A tracked robot's rubber belt needs a free-turning support where its top run bends down toward the end pulley.

- It turns on a fixed axle of 9.92 mm diameter, between two flat faces 142 mm apart.
- The belt is 144.5 mm wide and starts 7 mm from the inner face, so it overhangs the outer one. Its cross ribs must run 18 mm from the axle's centre, which sets the belt's path.
- The belt presses on it with up to 500 N, spread along its length, at 0.54 m/s.
- It works in dirty water and grit and gets hosed down. Nobody will oil it.
- Weight counts.
- 40 a year.

With no oil and with water about, I want a material that runs on the bare axle. Acetal does, and it doesn't rust. The load is mild: 500 N over 10 × 141 mm is 0.35 MPa.

The bore is 10.3 mm, which leaves 0.38 mm of play for grit. The length is 141.2 mm, so it has 0.8 mm of end play between the faces.

The ribs need support at 18 mm radius, but not everywhere. I leave three lands of about 20 mm, at both ends and in the middle, and turn the two 40 mm stretches between them down to 20 mm diameter. That takes off some 79 g and still leaves a wall of 4.85 mm round the bore. The belt's cross ribs bridge the gaps.

It is turned from bar, drilled and waisted from both ends, so it needs no tooling.

The model, in OpenSCAD:

```openscad
// Roller.

$fn = 96;

LEAD = 0.5;
ROLLER_R = 18;
ROLLER_AXLE_D = 10;
SPINE = 10;
PANEL_END = 160;
EAR_T = 8;

// Half a round piece, for revolving: corners [r, z], or [r, z, chamfer].
module section(points) {
    n = len(points);
    polygon([
        for (i = [0 : n - 1])
            let (p = points[i], here = [p[0], p[1]])
            each len(p) < 3 ? [here] : [
                for (q = [points[(i + n - 1) % n], points[(i + 1) % n]])
                    let (along = [q[0], q[1]] - here)
                    here + along / norm(along) * p[2]
            ]
    ]);
}

module roller() {
    bore = ROLLER_AXLE_D / 2 + 0.15;
    length = PANEL_END - EAR_T - SPINE - 0.8;
    waists = [
        for (z = [20, 81])
            each [[ROLLER_R, z], [10, z], [10, z + 40], [ROLLER_R, z + 40]]
    ];
    rotate_extrude()
        section([
            [bore, 0, LEAD],
            [ROLLER_R, 0, 1],
            each waists,
            [ROLLER_R, length, 1],
            [bore, length, LEAD]
        ]);
}

roller();
```
